The top cover of an inspection drone meets its shell along a flat seam that must shed drizzle between -10 and 45 °C and be opened for service. Measured from the body's centre, the seam's outer edge runs through (±116, ±35), (±70, ±76), (±56, ±78) and (±42, ±64) mm, joined by straight lines; the faces under it are 1.8 to 2.5 mm wide and lie within 2.9 mm of that edge, and four screws close them to a gap of 0.8 mm. We need a seal for this gap, 3,000 a year.

The seam is flat and the gap is constant, so a flat ring does the job. It is cut from soft closed-cell silicone sponge sheet on a steel-rule die, which needs no mould at 3,000 a year. Silicone stays soft over the whole temperature range and recovers when the cover is opened.

The sheet is 1 mm thick with its adhesive. In the 0.8 mm gap it is squeezed by 0.2 mm, a fifth of its thickness, which takes up small waves in the faces without asking much of four screws: the seam is 690 mm long and presses on a width of about 1.8 mm, where soft sponge pushes back with some 0.07 MPa, or 90 N in all. Solid silicone would push with 0.5 MPa or more, over 600 N, and bow the thin plastic cover up away from its screws.

The outer edge follows the seam exactly, so no lip stands out. The band is 3.2 mm wide: it covers every face, up to 2.9 mm in from the edge, with 0.3 mm to spare. That is too little for a loose ring laid by eye, and nothing in its shape holds it: on a face 1.8 mm wide it tips inward once it slips by 0.2 mm. So the sheet has an adhesive back, put on by its maker because ordinary tape doesn't hold on silicone, and the ring is stuck to the cover, with which it lifts off for service. Adhesive would hold a crooked ring just as firmly, so the ring is first laid, adhesive up, in a tray with a recess of the seam's outline, and the cover is pressed onto it in the same recess, which lines up their edges. The ring has no holes, because the screws stand inside it.

CAD program (CadQuery, mm):

```python
"""Cover gasket, cut from soft closed-cell silicone sponge sheet; its upper face has an adhesive back and is stuck to the cover."""

import cadquery as cq

UP = (0, 0, 1)


def mirrored(half):
    """A closed outline from its half on +x, given from the bottom up."""
    return half + [(-x, y) for x, y in reversed(half)]


def quartered(quarter):
    """A closed outline from its first quadrant."""
    return mirrored([(x, -y) for x, y in reversed(quarter)] + quarter)


WAIST_X, WAIST_Y = 42, 64
BODY_PLAN = quartered([(116, 35), (70, 76), (56, 78), (WAIST_X, WAIST_Y)])
GASKET_T = 1  # with the adhesive, without its liner
GASKET_W = 3.2


def inset(outline, by):
    """An anticlockwise outline with every side moved inward."""
    points, moved = [cq.Vector(*p) for p in outline], []
    for before, here, after in zip(points[-1:] + points, points, points[1:] + points[:1]):
        a, b = (cq.Vector(*UP).cross(side.normalized()) for side in (here - before, after - here))
        moved.append((here + (a + b) * (by / (1 + a.dot(b)))).toTuple()[:2])
    return moved


gasket = (
    cq.Workplane("XY")
    .polyline(BODY_PLAN)
    .close()
    .polyline(inset(BODY_PLAN, GASKET_W))
    .close()
    .extrude(GASKET_T)
)

result = gasket
```
